Swinging 8 degrees on the base of a hand strap tensioner, this part carries the shaft, with a 32.25 mm feed wheel at y -11.25 to -0.25 (x rearward and z up from the shaft, y away from the strap side). It takes a 12.73 mm pivot pin at x 17, z 22.5, either side of a hub at y -11.25 to 18.75; a 19 mm shaft sleeve outside the wheel; the key of a strap guide on that sleeve, which lies 0.25 mm off a flat at x 12.7 or, with the guide turned a quarter, at z -12.7; journals of 14.95 mm beyond the hub and 12.65 mm beyond a handle fork at y 26.3 to 48.7; and a 6.37 mm pin at x -21.2, z -15.9 for two pawls, whose springs bear on a face at x -28. It closes on a base pad at z -5.5, x -26 to -20, y 0 to 8, under a 3 mm spring leg at z 23, y 15.8 to 18.8, and stops the fork's 30 degree underside at x 25.8, z 0; the nip loads it with 9.6 kN, 4,000 a year.

Three walls must stand across one shaft with a wheel, a hub and a fork between them, so I cast the part in 42CrMo4 by the lost-wax process and toughen it. The walls are 8, 7 and 6 mm thick. The first two carry the pivot pin, and a 4 mm hood over the wheel joins them. The third is tied on by a guard ahead of the pawls, whose inner face takes their springs.

All bores are drilled in one set-up and ground in line after the quench. The strap-side bore is 19.05 mm, for the sleeve. A land 0.5 mm high under the hood's lip is milled in the same set-up as the bores and ground with them after the quench, because it sets how far the wheel closes: it may be out by 0.05 mm either way, and the quench can move it further. A groove 4.5 mm wide across the top of the hood keeps the spring leg in place. A bracket on the middle wall carries the sloping stop, 6.9 mm thick, on which the fork lands.

CAD program (CadQuery, mm):

```python
"""Frame."""

from math import cos, hypot, radians, sin, sqrt
import cadquery as cq

PIVOT = cq.Vector(17, 22.5)
EDGE = 0.8                                # radius of cast edges
JOURNAL, BUSH_D, PIVOT_D = 12.7, 19.05, 12.7
MID_JOURNAL = 15
PIN_D = 6.35
FOOT_Y = (-35, 8)
REST_Z = -5.5
NEAR_Y, MID_Y, OUTER_Y = (-19.5, -11.5), (19, 26), (49, 55)         # its three walls
HOOD_R, HOOD_WALL, HOOD_STEP = 25, 4, 0.4
HOOD_LIP, HOOD_END = -5, -1.5             # the hood's lower edge (z) and rear edge (x)
LAND_Y = (-1, FOOT_Y[1] + 1)              # milled land under that edge, which meets the base's pad
EAR_R, CHEEK_R, KEY_FLAT, WAIST_Z = 12.5, 12, 12.7, 4.5
BOX_X, BOX_Z = (-32, -28), (-22.5, -2)    # guard ahead of the holding pawls
GROOVE_W, GROOVE_Z = 4.5, 23              # seat of the support spring's leg
STOP_X, STOP_Y, STOP_T = (21.5, 29.5), (21, 29.5), 8      # the fork lands here and lifts the wheel
GUIDE_R = 12.5
ARM_UNDER = [(31, 3), (6, -11.5)]
HOLD_ARM = 26.5
HOLD_ANGLE = 217
PAWL_R = 6


def polar(r, angle):
    return cq.Vector(r * cos(radians(angle)), r * sin(radians(angle)))


def side(y):
    """Workplane for a side outline; a negative amount extrudes away from the strap side."""
    return cq.Workplane("XZ", origin=(0, y, 0))


HOLD_PIN = polar(HOLD_ARM, HOLD_ANGLE)
FORK_UNDER = cq.Vector(ARM_UNDER[0]) - cq.Vector(ARM_UNDER[1])
STOP_SEAT = [(x, ARM_UNDER[1][1] + (x - ARM_UNDER[1][0]) * FORK_UNDER.y / FORK_UNDER.x) for x in STOP_X]


def frame_wall(y0, y1, hood_r, lower):
    """Wall with the side outline of hood and ear above the points of its lower edge."""
    wall = (
        side(y0)
        .moveTo(0, hood_r)
        .threePointArc(polar(hood_r, 135), (-hood_r, 0))
        .polyline(
            [*lower, (KEY_FLAT, WAIST_Z), PIVOT + polar(EAR_R, -55), PIVOT, (PIVOT.x, hood_r)],
            includeCurrent=True,
        )
        .close()
        .extrude(y0 - y1)
        .union(side(y0).moveTo(PIVOT.x, PIVOT.y).circle(EAR_R).extrude(y0 - y1))
    )
    for x, z in ((PIVOT.x - EAR_R, hood_r), (KEY_FLAT, WAIST_Z)):
        wall = wall.edges(cq.selectors.NearestToPointSelector((x, (y0 + y1) / 2, z))).fillet(3)
    return wall


def inside_hood(edge):
    """Whether the middle of an edge lies on the hood's inner surface."""
    p = edge.positionAt(0.5)
    return abs(hypot(p.x, max(p.z, 0)) - HOOD_R + HOOD_WALL) < 0.01


def frame_casting():
    box_under = [(BOX_X[0], BOX_Z[1]), (BOX_X[0], BOX_Z[0]), (HOLD_PIN.x + PAWL_R, BOX_Z[0])]
    stop_under = [(x, z - STOP_T) for x, z in STOP_SEAT]

    frame = frame_wall(
        *NEAR_Y, HOOD_R,
        [(-HOOD_R, HOOD_LIP), (-GUIDE_R, HOOD_LIP), (-GUIDE_R, -KEY_FLAT), (KEY_FLAT, -KEY_FLAT)],
    )
    frame = frame.faces("<Y").edges().fillet(EDGE / 2)

    # hood
    inner_r = HOOD_R - HOOD_WALL
    hood = (
        side(NEAR_Y[1])
        .moveTo(HOOD_END, sqrt(HOOD_R**2 - HOOD_END**2))
        .threePointArc(polar(HOOD_R, 135), (-HOOD_R, 0))
        .lineTo(-HOOD_R, HOOD_LIP)
        .lineTo(-inner_r, HOOD_LIP)
        .lineTo(-inner_r, 0)
        .threePointArc(polar(inner_r, 135), (HOOD_END, sqrt(inner_r**2 - HOOD_END**2)))
        .close()
        .extrude(NEAR_Y[1] - MID_Y[0])
    )
    groove = cq.Workplane(origin=(-2 * HOOD_R, MID_Y[0] - GROOVE_W, GROOVE_Z)).box(
        2 * HOOD_R, GROOVE_W, HOOD_WALL, centered=False
    )
    frame = frame.union(hood).cut(groove)

    frame = frame.union(frame_wall(
        *MID_Y, HOOD_R + HOOD_STEP,
        [(-HOOD_R - HOOD_STEP, BOX_Z[1]), *box_under, (KEY_FLAT, -KEY_FLAT + 3)],
    ))
    frame = frame.edges("not |Y").filter(inside_hood).fillet(1)

    # land
    frame = frame.union(
        cq.Workplane(origin=(-HOOD_R, LAND_Y[0], REST_Z)).box(
            HOOD_WALL, LAND_Y[1] - LAND_Y[0], HOOD_LIP - REST_Z, centered=False
        )
    )

    # bracket and stop for the fork
    frame = frame.union(
        side(STOP_Y[0])
        .polyline([(0, -KEY_FLAT), *stop_under, (STOP_X[1], PIVOT.y), PIVOT])
        .close()
        .extrude(STOP_Y[0] - MID_Y[1])
    )
    frame = frame.union(
        side(MID_Y[1])
        .polyline([*stop_under, *reversed(STOP_SEAT)])
        .close()
        .extrude(MID_Y[1] - STOP_Y[1])
    )

    # outer cheek
    cheek = (
        side(OUTER_Y[0])
        .polyline([*box_under, polar(CHEEK_R, -55), polar(CHEEK_R, 122), (HOLD_PIN.x - 1, BOX_Z[1])])
        .close()
        .extrude(OUTER_Y[0] - OUTER_Y[1])
        .union(side(OUTER_Y[0]).circle(CHEEK_R).extrude(OUTER_Y[0] - OUTER_Y[1]))
    )
    # guard
    guard = cq.Workplane(origin=(BOX_X[0], MID_Y[1], BOX_Z[0])).box(
        BOX_X[1] - BOX_X[0], OUTER_Y[0] - MID_Y[1], BOX_Z[1] - BOX_Z[0], centered=False
    )
    frame = frame.union(guard).union(cheek)

    frame = frame.faces("<X").edges("<Z").fillet(3.5)
    frame = frame.faces("<X").edges(">Z").fillet(1.5)
    return frame.faces("<X").edges("|Z").fillet(EDGE)


frame = frame_casting()
for at, d, (y0, y1) in ((cq.Vector(0, 0), BUSH_D, NEAR_Y), (cq.Vector(0, 0), MID_JOURNAL, MID_Y),
                        (cq.Vector(0, 0), JOURNAL, OUTER_Y), (PIVOT, PIVOT_D, (NEAR_Y[0], MID_Y[1])),
                        (HOLD_PIN, PIN_D, (MID_Y[0], OUTER_Y[1]))):
    frame = frame.cut(side(y0).moveTo(at.x, at.y).circle(d / 2).extrude(y0 - y1))

result = frame
```
